The thermal camera on our mine robot needs a roof against dripping water and small falling stones, one that doesn't warm its case. Measure from the camera's axis and front face. The body is 148 mm wide, with its top 34 mm up. At its front stands a plate 8 mm thick and 156 mm wide, with its top 37 mm up; with it the camera is 215 mm long. The camera is set to look 8 degrees down. Two bosses with M4 threads end 44 mm up, 60 and 175 mm behind the front. Mounting bosses and a band stick out at the sides, up to 3 mm above the axis. Uprights stand 92 mm to each side, and a platform's screw heads hang no lower than 51 mm above the axis. The air is wet and carries coal dust. We build 30 a year.

A channel bent from one sheet covers the top and both sides without a seam that could leak. It rests on the two bosses, so 10 mm of air lies between it and the camera's top, and 6.5 mm at each side. Heat in the sheet then does not pass straight into the case.

It is 164 mm wide outside, which leaves 10 mm to each upright, and 221 mm long. The sides come down to 6 mm above the axis and stop there, because the band and mounting bosses reach up to 3. The top lies at 45.5 mm, and M4 button heads still clear the platform.

The channel reaches 6 mm past the front face. As the camera looks down, water on the sheet runs forward, and from there it drips clear of the face. A channel that started 14 mm behind the face would leave the front plate without a roof and let the water drip in behind it. The width leaves 2.5 mm at each side of the front plate, where 160 mm outside would leave only 0.5.

The sheet is 1.5 mm stainless 304, which needs no paint that stones could chip. It is laser-cut with its two 4.5 mm holes and gets two bends of 6 mm inside radius. That needs no special tool, which suits 30 a year.

The model, in OpenSCAD:

```openscad
// Camera shield.

$fn = 96;

HEAD_L = 215;
SHIELD_Z = 44;
SHIELD_T = 1.5;
SHIELD_SCREWS = [60, 175];
SHIELD_X = 82;  // half the width outside; passes the camera's front plate with 2.5 a side
SHIELD_LIP = 6;  // past the camera's front face, so that water drips off ahead of it
SHIELD_BOTTOM = 6;  // lower edge of the sides
BEND_R = 6;  // inside radius
CLEARANCE = 4.5;  // M4
eps = 0.01;

// An upright outline, x from -half_w to half_w, with its two top corners rounded.
module arch(half_w, bottom, top, r) {
    hull() {
        for (x = [-1, 1] * (half_w - r))
            translate([x, top - r]) circle(r);
        translate([-half_w, bottom]) square([2 * half_w, 1]);
    }
}

// The section of bent sheet, looking at the nose: x to the right, z up.
module section() {
    difference() {
        arch(SHIELD_X, SHIELD_BOTTOM, SHIELD_Z + SHIELD_T, BEND_R + SHIELD_T);
        arch(SHIELD_X - SHIELD_T, SHIELD_BOTTOM - eps, SHIELD_Z, BEND_R);
    }
}

module shield() {
    difference() {
        translate([0, HEAD_L, 0])
            rotate([90, 0, 0])
                linear_extrude(HEAD_L + SHIELD_LIP) section();
        for (y = SHIELD_SCREWS)
            translate([0, y, SHIELD_Z - 1])
                cylinder(d = CLEARANCE, h = SHIELD_T + 2);
    }
}

shield();
```
